300 a year are needed, six for each solar panel cleaner, of a small holder that carries a water tube along the front edge of a plastic strip.

- Tube: clear PVC, 8 across and 640 long. It is pushed in endwise through all six.
- The tube's axis lies 4 above the strip's top and 2 behind its front edge.
- Strip: ABS, 3 thick. At each holder it has a notch 3.3 wide, running 12 back from the front edge.
- One of the six is bonded to the tube; in the others the tube must slide by about 2 as it warms and cools.
- Nothing may hang below the strip's underside, and up to 10 ahead of its front edge is free.
- Load: the tube with its water, and a light pull from a soft hose.
- Sun and water.

An eye with a foot is a flat shape, so it is laser-cut from 3 mm clear acrylic, many to a sheet. Acrylic stands sun and water, and solvent cement bonds it to ABS and PVC. Laser-cut edges are under stress and craze where the cement wets them, so the clips are first annealed for two hours at 80 °C and cooled slowly.

The eye is 14 mm across with an 8.3 mm bore. The 0.3 mm of play lets the tube be threaded through six eyes and slide as it warms; in the one that is bonded, cement fills it. The wall is 2.85 mm. The eye's lowest point lies 7 mm under the axis, level with the strip's underside, so nothing hangs below.

The foot is 3 mm high, like the strip, and runs 10 mm back from the axis to the end of the notch. It is 3 mm thick in a 3.3 mm notch, so cement can run in on both sides. The sheet must be extruded, which is 3.15 mm thick at most; cast sheet may be up to 3.7 mm and not go in. The notch sets the eye's place along the strip and its distance from the front edge. It is open above and below, so it doesn't set the height, and its play lets the eye lean by over 5 degrees, which uses up the tube's 0.3 mm. So the strip's front edge lies on a flat sheet of glass while the cement sets, with each foot pressed down on the glass.

The part in CadQuery (millimetres):

```python
"""Tube clip. An eye for the tube, with a foot that fills a notch in the strip.

The origin lies on the tube's axis: x runs back over the strip, y up and z along the tube.
TUBE_Y counts from the strip's rear edge.
"""

import math

import cadquery as cq

PANEL_H = 22
BEARING_625 = (8.5, 16, 5)
STRIP_W = 55
STRIP_T = 3
STRIP_Z = PANEL_H + BEARING_625[1] / 2  # height of the strip's underside
STRIP_TOP = STRIP_Z + STRIP_T
TUBE_D = 8
TUBE_Y = -53
TUBE_Z = STRIP_TOP + TUBE_D / 2
CLIP_D = 14
CLIP_BORE = 8.3
CLIP_T = 3
CLIP_NOTCH = 12

foot_x = CLIP_NOTCH - STRIP_W - TUBE_Y
foot_bottom = STRIP_Z - TUBE_Z
foot_top = STRIP_TOP - TUBE_Z

result = (
    cq.Workplane("XY")
    .moveTo(0, foot_bottom)
    .lineTo(foot_x, foot_bottom)
    .lineTo(foot_x, foot_top)
    .lineTo(math.sqrt((CLIP_D / 2) ** 2 - foot_top**2), foot_top)
    .threePointArc((0, CLIP_D / 2), (0, foot_bottom))
    .close()
    .moveTo(0, 0)
    .circle(CLIP_BORE / 2)
    .extrude(CLIP_T)
)
```
